Twenty shafts a year turn underwater gates from servos above them. Height 0 is the top of a 12 mm plastic prong. A coupler with an 8 mm bore opens downward at height 50; a screw head closes the bore at 64.8, and an M4 set screw presses in at 57. Plastic bushes with an 8.2 mm bore guide the shaft from 4.6 down to −16.6. Two aluminium arms, 5 thick with 8 mm bores, sit with their undersides at 5 and −22. Each has a 2.5 mm cross hole at mid-thickness and must turn with the shaft. A zinc disc, 20 across and 10 thick with a 4.5 mm hole, hangs at the lower end in metal contact, to protect the arms. The servo stalls at 2.9 N m. The lower half stays in sea water for months.

Sea water and a plastic bearing suggest 316 stainless, turned and ground. At 7.94 mm the shaft slips into the coupler and has about a quarter of a millimetre of play in the bushes. It is 96 long, from 64, just short of the screw head, down to −32, which leaves 10 mm under the lower arm. Cross holes of 2.5 mm at mid-arm take pins that drive the arms and connect them electrically. The drilled section is the weakest: 2,900 × 3.97 / 276 = 42 MPa nominal in shear, well under the shear yield of about 118. A flat 8 long gives the set screw a square seat, so it can't slip round and its burr doesn't jam the coupler. The lower end is tapped M4 for the zinc. The tap drill stops about 2 mm short of the lower cross hole. Both ends are chamfered to pass the bushes.

The part in FreeCAD (millimetres):

```python
"""Shutter shaft, upright along z. Here z = 0 is its top end, 64 above the prong's top, from which the heights in the text are counted."""

import FreeCAD as App
import Part
from FreeCAD import Vector

PITCH = {3: 0.5, 4: 0.7, 5: 0.8, 6: 1.0, 6.35: 0.706, 10: 1.5, 16: 1.5, 18: 1.0, 20: 1.5}
LEAD_IN = 0.5
FLAT_L = 8  # flats for set screws
PRONG_TOP = -64
PRONG_T = 12
PRONG_BOTTOM = PRONG_TOP - PRONG_T
PIVOT_D = 8
PIVOT_BUSH_FLANGE = 4.6
SHUTTER_T = 5
SHUTTER_GAP = PIVOT_BUSH_FLANGE + 0.4
SHUTTER_Z = (PRONG_TOP + SHUTTER_GAP, PRONG_BOTTOM - SHUTTER_GAP - SHUTTER_T)  # undersides of the two arms
CROSS_PIN = 2.5
ANODE_THREAD = 7.5
COUPLER_SCREW_Z = -7
SHAFT_TOP = 0
SHAFT_FLAT_X = 3.2


def cross_bore(shape, d, start, way, depth):
    return shape.cut(Part.makeCylinder(d / 2, depth, start, way))


def tapped(shape, d, start, way, depth):
    """A blind thread, with its tap drill two pitches deeper."""
    shape = cross_bore(shape, d, start, way, depth)
    return cross_bore(shape, d - PITCH[d], start, way, depth + 2 * PITCH[d])


SHAFT_D, SHAFT_END = PIVOT_D - 0.06, SHUTTER_Z[1] - 10

part = Part.makeCylinder(SHAFT_D / 2, SHAFT_TOP - SHAFT_END, Vector(0, 0, SHAFT_END))
part = part.makeChamfer(LEAD_IN, [e for e in part.Edges if isinstance(e.Curve, Part.Circle)])
part = part.cut(Part.makeBox(5 - SHAFT_FLAT_X, 10, FLAT_L, Vector(SHAFT_FLAT_X, -5, COUPLER_SCREW_Z - FLAT_L / 2)))
for z in SHUTTER_Z:
    part = cross_bore(part, CROSS_PIN, Vector(0, -5, z + SHUTTER_T / 2), Vector(0, 1, 0), 10)
part = tapped(part, 4, Vector(0, 0, SHAFT_END), Vector(0, 0, 1), ANODE_THREAD)

result = part
Part.show(result)
```
